A water-heated pressure vessel has cooling channels that turn round in recesses in its rear face. A flat cover plate closes them, and this part seals the joint.

- Vessel face: 114 mm across, edge chamfered 0.5 mm. All positions are from its centre.
- Recesses: three arcs, 7 mm wide, on a 49 mm radius. They are open toward the plate.
- Plate: same outside diameter, with an 85 mm opening for a door that screws in and out.
- Clamping: four M6 screws on the 49 mm radius, at 45°, 135°, 225° and 315°, between the recesses.
- Water at 5 to 40 °C and up to 2 bar; it must leak neither outward nor into the door opening.
- The two faces are plated brass, machined but not ground.
- 120 a year.

The narrowest place decides this part: between the recesses, which start at 45.5 mm radius, and the 42.5 mm edge of the opening there is only a 3 mm land. The sheet must therefore seal at low clamping force on ordinary machined faces. Cork does that at 2 bar, and it can be squeezed by a quarter, from 2 to 1.5 mm, without spreading much into the door opening.

The water turns inside the vessel's own recesses, so the ring needs no water holes and simply covers them. It is 113 mm outside, to end at the chamfers, and 85 mm inside. Four 6.6 mm holes clear the screws and leave webs of 3.2 mm inside and 4.2 mm outside, enough to handle without tearing.

At 120 a year it is laser cut from sheet, which needs no die.

CAD program (CadQuery, mm):

```python
"""Rear gasket."""

import cadquery as cq

EDGE = 0.5
VESSEL_D = 114
BOLT_R = 49
REAR_BORE = 85
GASKET_T = 2
SCREW_ANGLES = range(45, 360, 90)
SCREW_HOLE = 6.6

opening = REAR_BORE

cork = (
    cq.Workplane("XY")
    .circle(VESSEL_D / 2 - EDGE)
    .circle(opening / 2)
    .polarArray(BOLT_R, SCREW_ANGLES.start, 360, len(SCREW_ANGLES))
    .circle(SCREW_HOLE / 2)
    .extrude(GASKET_T)  # as cut, before it is squeezed
)

result = cork
```
